All cables between a press feeder and its cabinet meet in one box at the end of the bench. This piece is its main shell; two flat 2 mm side plates and a lid frame are welded to it. Datum: the middle of the mounting holes, seen from the front.

- Bench pad: four tapped M5 holes, 56 x 26 mm, and two more for earth screws, 12 mm each side and 7 mm up.
- The bench beam's lower edge is 28 mm below the datum. A bundle of five cables in an M25 gland leaves backwards beneath it.
- Two M20 power sockets belong in this piece; three more sit in a side plate. They need 13 mm behind the panel, plus wiring room.
- Three M16 cable glands lead up to the motor and a stop button.
- Oil drips from above and must stay out.
- 60 a year.

Back, top and floor are one strip of 2 mm S235 with two bends, so the only seams are at the side plates and the lid frame, where they can be welded tight. It is laser cut, folded, and powder coated after welding. Powder under the earth lugs would leave the shell without a sure earth, so a spot 15 mm across is masked round each of the two earth holes, on the inside of the back, before coating. The lugs' rings are 8.5 mm wide and land wholly on bare steel. A smear of grease over the tightened lugs keeps rust off the rim that stays bare.

The shell is 110 mm wide, 160 mm high and 80 mm deep, which leaves room to bend cables behind the sockets. The power sockets go in the floor, where dripping oil can't run into their mouths. They are staggered, 66 mm apart, so a hand can reach each plug. The M16 glands go in the top, toward the motor, and seal round their cables.

The 25.4 mm hole for the bundle lies 52 mm below the datum. The corners of the gland's 33 mm hexagon are then about 5 mm clear of the beam. Six 5.5 mm holes in the back take the mounting and earth screws straight into the bench pad.

The model, in OpenSCAD:

```openscad
// Connector box. Origin: the middle of the back's outer face, 38 mm below the middle of the mounting holes; y is up, z points to the front.

$fn = 96;
eps = 0.01;

SIDES = [-1, 1];
// clearance holes, by nominal diameter
CLEAR_5 = 5.5;
CLEAR_16 = 16.4;
CLEAR_20 = 20.4;
CLEAR_25 = 25.4;
BOX_W = 110;
BOX_H = 160;
BOX_D = 80;
BOX_T = 2;
BOX_BOLTS = [56, 26];
BOX_BOLT_Y = 38;
BASE_ENTRY_Y = -14;
FLOOR_SOCKETS = [[28, 20], [-28, 55]];
GLANDS = [FLOOR_SOCKETS[0], [-15, 45], [28, 62]];  // M16, for the traverse's power and encoder and the bench's stop button
BOX_EARTHS = [[12, 45], [-12, 45]];  // mask a spot 15 across round each, inside, before powder coating: the lugs need bare steel

function corners(size, x = 0, y = 0) =
    [for (i = SIDES, j = SIDES) [x + i * size[0] / 2, y + j * size[1] / 2]];

// Upright section, rounded at its two bottom corners.
module trough(width, bottom, top, r) {
    hull() {
        for (i = SIDES)
            translate([i * (width / 2 - r), bottom + r]) circle(r);
        translate([-width / 2, top - 1]) square([width, 1]);
    }
}

// Sheet folded about x: back, floor and top, with inside bend radius r.
module folded(t, r) {
    rotate([90, 0, 90])
        linear_extrude(BOX_W, center = true)
            difference() {
                trough(BOX_H, 0, BOX_D, r + t);
                trough(BOX_H - 2 * t, t, BOX_D + 1, r);
            }
}

// Cutter through one sheet thickness, up from z = 0.
module hole(d) {
    translate([0, 0, -eps]) cylinder(d = d, h = BOX_T + 2 * eps);
}

module box_base(entry_y) {
    difference() {
        folded(BOX_T, BOX_T);
        for (p = corners(BOX_BOLTS, 0, BOX_BOLT_Y))
            translate(p) hole(CLEAR_5);
        translate([0, entry_y]) hole(CLEAR_25);
    }
}

difference() {
    box_base(BASE_ENTRY_Y);
    for (p = FLOOR_SOCKETS)
        translate([p[0], -BOX_H / 2, p[1]]) rotate([-90, 0, 0]) hole(CLEAR_20);
    for (p = GLANDS)
        translate([p[0], BOX_H / 2, p[1]]) rotate([90, 0, 0]) hole(CLEAR_16);
    for (p = BOX_EARTHS)
        translate(p) hole(CLEAR_5);
}
```
